- Job: the smooth outer body of a router spindle. The machine's clamp grips it, and cooling air runs forward inside it.
- Datum: its front end, measured rearward.
- Clamp: bored for 65 h7.
- Inside: a finned aluminium core from 4 to 151. Its fin tips are turned to Ø61.96 and swell to about 62.01 over the motor's iron, with two raised lands of Ø62.06 at 24.5 to 36.5 and 122.5 to 134.5. The lands must be gripped without play, and push the body outward by up to 0.025.
- Rear housing: four lugs of Ø61.9, rear face at 154. They must locate the body lengthwise.
- Rear cover: a rim of Ø64.5 inside starts at 158, with its inner shoulder at 160.5. It must not touch. An air guide of Ø60.6 enters from the rear as far as 157.5.
- Front: four screw heads stand just ahead of 0 and reach out to radius 31.25.
- Wood dust, bare hands, no paint. 3,000 a year.

The clamp fixes the outside and the core's lands fix the inside. A 62 mm bore gives 0.06 mm interference on the lands and a 1.5 mm wall. Heated by 150 K, 304 stainless opens by about 0.16 mm, so the sleeve drops over the core with 0.1 mm to spare.

It is turned from drawn tube, bored in one chucking, and ground outside to 0.025 under 65, since the core swells it by up to that. Stainless needs no coating, which would upset the h7 fit.

At 154 the bore steps down to 61. The step catches the Ø61.9 lugs and stops the sleeve at the right place while it is still hot. The air guide passes through with at least 0.2 mm all round.

The last 2.5 mm outside is turned to Ø64 to go under the cover's rim, and the sleeve ends at 160, 0.5 mm short of its shoulder. A 0.6 mm chamfer in the front mouth clears the screw heads.

The part in OpenSCAD (millimetres):

```openscad
// Sleeve.

$fn = 180;

EDGE = 0.3;  // broken edges
SLEEVE_D = 65;
SLEEVE_BORE = 62;
SLEEVE_L = 160;
SLEEVE_STOP_D = 61;  // this step meets the rear housing's lugs
SLEEVE_MOUTH = 0.6;  // chamfer that clears the screw heads
NECK_D = 64;  // under the cowl's rim
NECK_L = 2.5;
TAIL_END = 17;
STACK_L = 70;
CUFF = 2.5;
COIL_L = 17;
COIL_GAP = 2.5;  // from the end turns to either housing
STACK_AT = TAIL_END + COIL_GAP + COIL_L + CUFF;
COIL_END_AT = STACK_AT + STACK_L + CUFF + COIL_L;
REAR_L = 23;
REAR_AT = COIL_END_AT + COIL_GAP;
REAR_END_AT = REAR_AT + REAR_L;

module sleeve() {
    rotate_extrude()
        polygon([
            // outside, from the mouth up to the neck
            [SLEEVE_D / 2 - EDGE, 0],
            [SLEEVE_D / 2, EDGE],
            [SLEEVE_D / 2, SLEEVE_L - NECK_L],
            [NECK_D / 2, SLEEVE_L - NECK_L],
            [NECK_D / 2, SLEEVE_L],
            // inside, from the neck down past the stop
            [SLEEVE_STOP_D / 2 + EDGE, SLEEVE_L],
            [SLEEVE_STOP_D / 2, SLEEVE_L - EDGE],
            [SLEEVE_STOP_D / 2, REAR_END_AT],
            [SLEEVE_BORE / 2, REAR_END_AT],
            [SLEEVE_BORE / 2, SLEEVE_MOUTH],
            [SLEEVE_BORE / 2 + SLEEVE_MOUTH, 0]
        ]);
}

sleeve();
```
